A 3 kW fan-cooled hoist motor needs its outer frame with a terminal box. Lengths run from the brake-end face; heights from the axis.

- Stator stack: steel, 150.2 mm across, at 16 to 126 mm, held without slipping up to 160 °C
- End shields at 0 and 188 mm: 150 mm registers 5 mm long, four M6 on a 172 mm circle
- Winding leads rise at 149 mm
- In the box: terminal board (height 94, screws at 101 and 119), rectifier (height 84, screws 44 mm apart), two-pole block, earth screw; all M4
- Lid: four M4 on 99 x 96 mm
- Cable glands M20 x 1.5 and M12 x 1.5 on one side
- Loose feet on three sides: M6, 79 mm from the axis, 102 mm apart, at 38 and 144 mm
- Air flows along the frame from the brake end
- 58 N m brake reaction; IP55
- 2,000 a year for five years

Heat has to leave through the frame, and 10,000 pieces pay for a die. A380 die casting gives thin fins and the terminal box in one piece.

The barrel is 160 mm outside and bored to 150 mm, so the stack shrinks in with 0.2 mm. If both were heated by 140 K, aluminium would outgrow steel by 150 x 9.8e-6 x 140 = 0.21 mm, all of the interference. The grip at 160 °C therefore rests on the finned frame staying cooler than the stack, which has to be tested. It can't be relied on alone: when the motor stops, so does its fan, and the two temperatures even out. So a 6 mm spring pin, 12 mm long, keeps the stack from turning. It goes through the middle of the box's floor, 90 mm from the brake end, and 6 mm into the stack; under the lid it needs no seal of its own. The stack's designer is asked for that hole, 6 mm wide and 6 mm deep, drilled through the frame's once the stack is shrunk in, with the lead slot plugged against chips. At 60 N m, three times the torque of a four-pole 3 kW motor, the pin presses on the 5 mm wall with 60,000 / 75 / (6 x 5) = 27 MPa, which is little for A380. Cold, the 5 mm wall sees about 71,000 x 0.2 / 150 = 95 MPa. At the edge of the pin's hole that triples to about 285 MPa, past the 160 MPa or so at which A380 yields. The edge gives a little but doesn't crack: the strain there would be 3 x 0.2 / 150 = 0.4% without yielding, which raises it to 0.4 x 285 / 160 = 0.7% at most, and A380 breaks at about 3%.

Fins run lengthwise with the air. They are 2 mm at the tip, mostly 9.5 mm apart, with 1.2° draft on each side, and stand parallel in groups so that each part of the die draws straight off. Foot pads are hollowed from the ends to keep walls even. Beyond the pads, the same cores would cut the low fins in line with the foot screws off the barrel, and leave fingers 2 mm thick and up to 23 mm long that a knock can snap. So these fins end at the pads, 25 and 157 mm from the brake end.

The box has 3 mm walls, thickened where the glands screw in. Pillars carry the board, rectifier, block and earth at their own heights. A 44 x 18 mm slot in its floor lies over the winding's head, where the leads come up.

CAD program (build123d, mm):

```python
"""Motor frame. z runs along the axis, with the brake-end face at z = -256, and the terminal box stands toward +y.

On the plane BOX, z is the height over the axis and y points to the brake end.
"""

import math
from build123d import *

UP = (Align.CENTER, Align.CENTER, Align.MIN)
DOWN = (Align.CENTER, Align.CENTER, Align.MAX)
DRAFT = 1
FRAME_REAR, FRAME_FRONT, BARREL, FIN_TIP = -256, -68, 160, 192
FIN, FIN_YS, FIN_DRAFT, FIN_FOOT, FIN_ZS = 2, (6.5, 16, 25.5, 35), 1.2, 45, (FRAME_REAR + 1, FRAME_FRONT - 10)
FIN_OFFSETS = [side * y for y in FIN_YS for side in (1, -1)]
FOOT_FACE, FOOT_Y, FOOT_ZS, FOOT_SIZE, FOOT_THREAD, FOOT_DEPTH = 79, 51, (-218, -112), (30, 26), 6, 11
LOW_FIN_ZS = FOOT_ZS[0] - FOOT_SIZE[1] / 2, FOOT_ZS[1] + FOOT_SIZE[1] / 2  # beyond the pads, their cores would cut these fins off the barrel
FOOT_EDGE, CORNER_LUG, PAD_CORE, BOX_PAD_CORE = 64, 5, [(72.5, 37), (72.5, 60.5), (64.5, 60.5), (59.3, 55.3)], [(72.5, 37), (72.5, 60.5), (55, 60.5)]
RIVET_BOSS, RIVET_BOSS_ZS, FINNED_SIDES = 7, (-203, -127), {0: FIN_YS[1], 180: -FIN_YS[1], 270: FIN_YS[1]}  # each side, and its fin with bosses
BESIDE_TERMINALS = (0, 1), (180, -1)  # the rows of pads next to the terminal box
TIE_CIRCLE = 172
TIE_SCREW = 6
TIE_THREAD = 17
TIE_BOSS = 21
LUG_TIP = 95
LUG_WIDTH = 14
STATOR = 150
STATOR_END = -130
REGISTER_LENGTH = 5
BOX = Plane((0, 0, -131), x_dir=(1, 0, 0), z_dir=(0, 1, 0))
BOX_SIZE, BOX_CORNER, BOX_FOOT, BOX_TOP, BOX_WALL, BOX_DRAFT, RIDGE_TOP = (108, 105), 4.5, 50, 132, 3, 0.55, 89
BOX_SCREW = 4
BOX_THREAD = 10
BOX_BOSS = 3.5
LEAD_SLOT, LEAD_Y = (44, 18), -24
STACK_PIN, STACK_PIN_Y = 6, 35  # the spring pin that keeps the stator stack from turning
BOARD_Y = 15
BOARD_SEAT = 94
POST_PITCH = 18
RECTIFIER_AT = (-37, 10, 84)
RECTIFIER_PITCH = 44
EARTH_AT = 35, -22, 86
BLOCK_AT = (22, -40, 84)
BOARD_SCREWS = [(0, BOARD_Y + side * POST_PITCH / 2, BOARD_SEAT) for side in (1, -1)]
RECTIFIER_SCREWS = [(RECTIFIER_AT[0], RECTIFIER_AT[1] + side * RECTIFIER_PITCH / 2, RECTIFIER_AT[2]) for side in (1, -1)]
GLAND_FACE, GLAND_WALL, GLAND_PAD = 53.8, 48, (-4.5, 46)
SUPPLY_GLAND, BRAKE_GLAND = (20, 25, 7.5, 115), (12, 15, 38, 98)  # thread, hexagon, y and z; a spanner passes between them


def polar(radius, angle):
    return radius * math.cos(math.radians(angle)), radius * math.sin(math.radians(angle))


def circle_of(diameter, count, start=0):
    return [polar(diameter / 2, start + 360 * k / count) for k in range(count)]


TIES = circle_of(TIE_CIRCLE, 4)
LID_SCREWS = [(i * (BOX_SIZE[0] / 2 - BOX_CORNER), j * (BOX_SIZE[1] / 2 - BOX_CORNER)) for i in (1, -1) for j in (1, -1)]
BOX_THREADS = [(x, y, BOX_TOP) for x, y in LID_SCREWS] + [*BOARD_SCREWS, *RECTIFIER_SCREWS, BLOCK_AT, EARTH_AT]
FEET = [Rot(0, 0, turn) * Location(Plane((FOOT_FACE, side * FOOT_Y, z), x_dir=(0, -side, 0), z_dir=(1, 0, 0)))
        for turn in FINNED_SIDES for side in (1, -1) for z in FOOT_ZS]


def turned(*points):
    """The solid of revolution of an outline of (radius, z), or (radius, z, fillet)."""
    with BuildPart() as part:
        with BuildSketch(Plane.XZ) as outline:
            Polygon(*[p[:2] for p in points], align=None)
            for r, z, blend in [p for p in points if len(p) > 2]:
                fillet(outline.vertices().sort_by_distance((r, z))[0], blend)
        revolve(axis=Axis.Z)
    return part.part


def ring(bore, outer, start, end):
    return turned((bore / 2, start), (outer / 2, start), (outer / 2, end), (bore / 2, end))


def fins(offsets, reach, start, end):
    """Tapered fins along +x, with their tips on one circle and their ends sloped."""
    root = FIN + 2 * (reach - FIN_FOOT) * math.tan(math.radians(FIN_DRAFT))
    with BuildPart() as part:
        with BuildSketch(Plane.XY.offset(start)):
            for y in offsets:
                Polygon((FIN_FOOT, y - root / 2), (reach, y - FIN / 2), (reach, y + FIN / 2), (FIN_FOOT, y + root / 2), align=None)
        extrude(amount=end - start)
        r, tip = BARREL / 2 - 3, FIN_TIP / 2
        add(turned((r, start), (tip - 7, start + 1), (tip, start + 10), (tip, end - 4), (tip - 4, end - 1), (r, end)), mode=Mode.INTERSECT)
    return part.part


def block(face, width, start, end, y=0):
    """A drafted block that stands on the barrel and reaches along +x to the face."""
    with BuildPart() as part:
        with BuildSketch(Plane.YZ.offset(face)):
            with Locations((y, (start + end) / 2)):
                Rectangle(width, end - start)
        extrude(amount=FIN_FOOT - face, taper=-DRAFT)
    return part.part


def box_outline():
    with BuildSketch() as face:
        RectangleRounded(*BOX_SIZE, BOX_CORNER)
    return face.sketch


def box_mouth(corner=BOX_BOSS):
    """The inside of the terminal box, between its screw bosses."""
    with BuildSketch() as face:
        Rectangle(BOX_SIZE[0] - 2 * BOX_WALL, BOX_SIZE[1] - 2 * BOX_WALL)
        with Locations(*LID_SCREWS):
            Circle(corner, mode=Mode.SUBTRACT)
    return face.sketch


def terminal_box(stock):
    with BuildPart() as box:
        extrude(Pos(0, 0, BOX_TOP + stock) * box_outline(), BOX_FOOT - BOX_TOP, taper=-BOX_DRAFT)
        with BuildSketch(Plane.XY.offset(BOX_TOP + stock)):
            add(box_mouth())
            with Locations((GLAND_WALL, GLAND_PAD[0])):
                Rectangle(10, GLAND_PAD[1] - GLAND_PAD[0], align=Align.MIN, mode=Mode.SUBTRACT)
        extrude(amount=BOX_FOOT - BOX_TOP - 1, taper=BOX_DRAFT, mode=Mode.SUBTRACT)
        for x, y, top in *BOARD_SCREWS, *RECTIFIER_SCREWS, BLOCK_AT, EARTH_AT:
            with Locations((x, y, top)):
                Cone(5, 4, 20, align=DOWN)
    return box.part


def finned_side(boss_fin):
    """The fins, foot pads and rivet bosses that one part of the die forms, along +x."""
    with BuildPart() as side:
        add([fins(FIN_OFFSETS, FIN_TIP / 2, *FIN_ZS), fins((FOOT_Y, -FOOT_Y), FOOT_FACE - 1, *LOW_FIN_ZS)])
        add([block(FOOT_FACE, FOOT_SIZE[0], z - FOOT_SIZE[1] / 2, z + FOOT_SIZE[1] / 2, way * (FOOT_EDGE - FOOT_SIZE[0] / 2)) for z in FOOT_ZS for way in (1, -1)])
        with Locations(*[Pos(FIN_TIP / 2 - 1, boss_fin, z) * Rot(0, 90, 0) for z in RIVET_BOSS_ZS]):
            Cone(RIVET_BOSS / 2 + 0.5, RIVET_BOSS / 2, 20, align=DOWN)
    return side.part


def pad_cores(end, pad):
    """The tapered pins that come from one end of the frame and hollow its foot pads."""
    with BuildSketch(Plane.XY.offset(end)) as section:
        for turn in FINNED_SIDES:
            for way in 1, -1:
                core = BOX_PAD_CORE if (turn, way) in BESIDE_TERMINALS else PAD_CORE
                add(Rot(0, 0, turn) * Polygon(*[(x, way * y) for x, y in core[::way]], align=None, mode=Mode.PRIVATE))
        fillet(section.vertices(), 1.2)
    return extrude(section.sketch, abs(pad - end) + FOOT_SIZE[1] / 2 - BOX_WALL, dir=(0, 0, pad - end), taper=BOX_DRAFT)


def frame_bore(stock=0):
    """The room that the two cores leave: the rear one, then the front one."""
    r, lean = STATOR / 2 - 0.3, math.tan(math.radians(BOX_DRAFT))
    return [turned((0, end), (r, end), (r - lean * abs(end - STATOR_END), STATOR_END), (0, STATOR_END)) for end in (FRAME_REAR - stock, FRAME_FRONT + stock)]


def frame_casting(stock=0):
    """The finned frame with its terminal box, as it comes from the die."""
    rear, front, ridge = FRAME_REAR - stock, FRAME_FRONT + stock, BOX.origin.Z - BOX_SIZE[1] / 2 - 6
    with BuildPart() as frame:
        add([ring(0, BARREL, rear, front), BOX * terminal_box(stock)])
        add([Rot(0, 0, turn) * finned_side(fin) for turn, fin in FINNED_SIDES.items()])
        add([Rot(0, 0, turn) * block(FOOT_FACE - 0.5, FIN, *FOOT_ZS, way * (FOOT_EDGE - FIN)) for turn, way in BESIDE_TERMINALS])
        walls = [block(RIDGE_TOP, BOX_WALL, FRAME_REAR + 3, ridge, way * (BOX_SIZE[0] - BOX_WALL) / 2) for way in (1, -1)]
        add([fins(FIN_OFFSETS, RIDGE_TOP, FIN_ZS[0], ridge), *walls], rotation=(0, 0, 90))
        with PolarLocations(0, 2, 225, 180):
            add([fins((0,), FIN_TIP / 2, *FIN_ZS), *[block(LUG_TIP, CORNER_LUG, z, z + TIE_BOSS) for z in (FIN_ZS[0], FIN_ZS[1] - 2 - TIE_BOSS)]])
        with PolarLocations(0, 4):
            add([block(LUG_TIP - 1, LUG_WIDTH - 1, *ends) for ends in ((rear, FRAME_REAR + TIE_BOSS), (FRAME_FRONT - TIE_BOSS, front))])
        add([ring(0, 2 * BARREL, rear - 5, rear), ring(0, 2 * BARREL, front, front + 5), *frame_bore(stock)], mode=Mode.SUBTRACT)
        add([pad_cores(rear, FOOT_ZS[0]), pad_cores(front, FOOT_ZS[1])], mode=Mode.SUBTRACT)
    return frame.part


def gland_place(y, z):
    return BOX * Pos(GLAND_FACE, y, z) * Rot(0, 90, 0)


with BuildPart() as frame:
    add(frame_casting())
    add([ring(0, STATOR, FRAME_REAR, STATOR_END), ring(0, STATOR, FRAME_FRONT - REGISTER_LENGTH - 1, FRAME_FRONT)], mode=Mode.SUBTRACT)
    for face, align in (FRAME_REAR, UP), (FRAME_FRONT, DOWN):
        with Locations(*[(x, y, face) for x, y in TIES]):
            Cylinder(TIE_SCREW / 2, TIE_THREAD, align=align, mode=Mode.SUBTRACT)
    with Locations(*FEET):
        Cylinder(FOOT_THREAD / 2, FOOT_DEPTH, align=DOWN, mode=Mode.SUBTRACT)
    with BuildSketch(BOX.offset(BARREL / 2 + 1)):
        with Locations((0, LEAD_Y)):
            SlotOverall(*LEAD_SLOT)
    extrude(amount=-15, mode=Mode.SUBTRACT)
    with Locations(BOX * Pos(0, STACK_PIN_Y, BARREL / 2 + 1)):
        Cylinder(STACK_PIN / 2, 10, align=DOWN, mode=Mode.SUBTRACT)
    with Locations(*[BOX * Pos(place) for place in BOX_THREADS]):
        Cylinder(BOX_SCREW / 2, BOX_THREAD, align=DOWN, mode=Mode.SUBTRACT)
    for thread, hexagon, y, z in SUPPLY_GLAND, BRAKE_GLAND:
        with Locations(gland_place(y, z)):
            Cylinder(hexagon * 0.6, 5, align=UP, mode=Mode.SUBTRACT)
            Cylinder(thread / 2, 10, align=DOWN, mode=Mode.SUBTRACT)

result = frame.part
```
